We need the metal contact that joins a punched-down wire to a circuit board without stripping or screws. Wires are solid copper, 0.40 to 0.64 mm, and may be replaced by another size later. Each carries 1.5 A. Datum: board surface, z toward the installer.

The contact is pressed from above into a plastic block, which holds eight at a pitch of 3.81 mm. The block's floor is 1.2 mm thick, with a slot of 1.9 x 0.45 mm. Above it is a seat 2.61 x 0.45 mm, up to z 2.7, then a pocket 2.7 mm wide that opens slightly upward. The wire is driven down a slot to a plastic floor at z 7.6; the slot is open above z 11.4. The contact must also hold the block down on the board.

The board is 1.6 mm thick, with a plated slot of 2.2 x 1 mm. On its far side a joint may stand 2.2 mm high. Annual need is 4.8 million.

A flat fork with a slit does this with no bends, so a progressive die can cut it at the block's pitch. I use phosphor bronze 0.4 mm thick, tinned for soldering and for the copper.

The slit is 0.32 mm wide, less than the thinnest wire and 0.8 of the strip's thickness, about as narrow as a punch should go. A V entry, 1.2 mm wide, parts the insulation. The slit ends in an eye only 0.6 mm long, so the arms stay short and stiff. I estimate a grip of 18 N on 0.40 mm wire and 42 N on 0.64 mm, to be tested, also with thin wire after thick.

Barbs of 0.1 mm a side bite in the seat. Shoulders 0.35 mm wide rest on the block's floor and clamp it to the board once the tail is soldered. The tail is 1.8 x 0.4 mm, or 0.72 mm², so 1.5 A is only 2.1 A/mm². It is pointed and ends 1.6 mm beyond the board.

The part in CadQuery (millimetres):

```python
"""Terminal fork, drawn lying flat: y is the brief's z, with 0 at the board's surface. The V entry parts the insulation; the short, stiff arms indent the copper and grip it with 18 N (26 AWG) to 42 N (22 AWG).
The tail is a blade of 0.72 mm2 for 1.5 A, soldered in a plated slot."""

import cadquery as cq

TAIL = 3.2
POINT_L = 0.6
TANG = 0.1
LEDGE = 1.2
FORK_T, FORK_W, FORK_BASE_W, FORK_TOP_W, FORK_H, FORK_TAIL_W = 0.4, 2.7, 2.5, 2.1, 9.3, 1.8
SLIT, ENTRY_W, ENTRY_H, EYE_W, EYE_L, EYE_Z = 0.32, 1.2, 0.5, 0.4, 0.6, 7.2


def mirrored(half):
    """An outline, anticlockwise, from its right half."""
    return half + [(-x, y) for x, y in reversed(half)]


FORK_EDGE = [(FORK_TAIL_W / 4, -TAIL), (FORK_TAIL_W / 2, POINT_L - TAIL), (FORK_TAIL_W / 2, LEDGE), (FORK_BASE_W / 2, LEDGE),
             (FORK_BASE_W / 2 + TANG, 2 * LEDGE), (FORK_BASE_W / 2, 2 * LEDGE), (FORK_BASE_W / 2, 3 * LEDGE),
             (FORK_W / 2, EYE_Z - EYE_L), (FORK_W / 2, EYE_Z), (FORK_TOP_W / 2, FORK_H)]
FORK_SLIT = [(SLIT / 2, EYE_Z), (SLIT / 2, FORK_H - ENTRY_H), (ENTRY_W / 2, FORK_H)]

plane = cq.Workplane("XY", origin=(0, 0, -FORK_T / 2))
slit = plane.polyline(mirrored(FORK_SLIT)).close().extrude(FORK_T)
eye = plane.center(0, EYE_Z).slot2D(EYE_L, EYE_W, 90).extrude(FORK_T)
fork = plane.polyline(mirrored(FORK_EDGE)).close().extrude(FORK_T).cut(slit).cut(eye)

result = fork
```
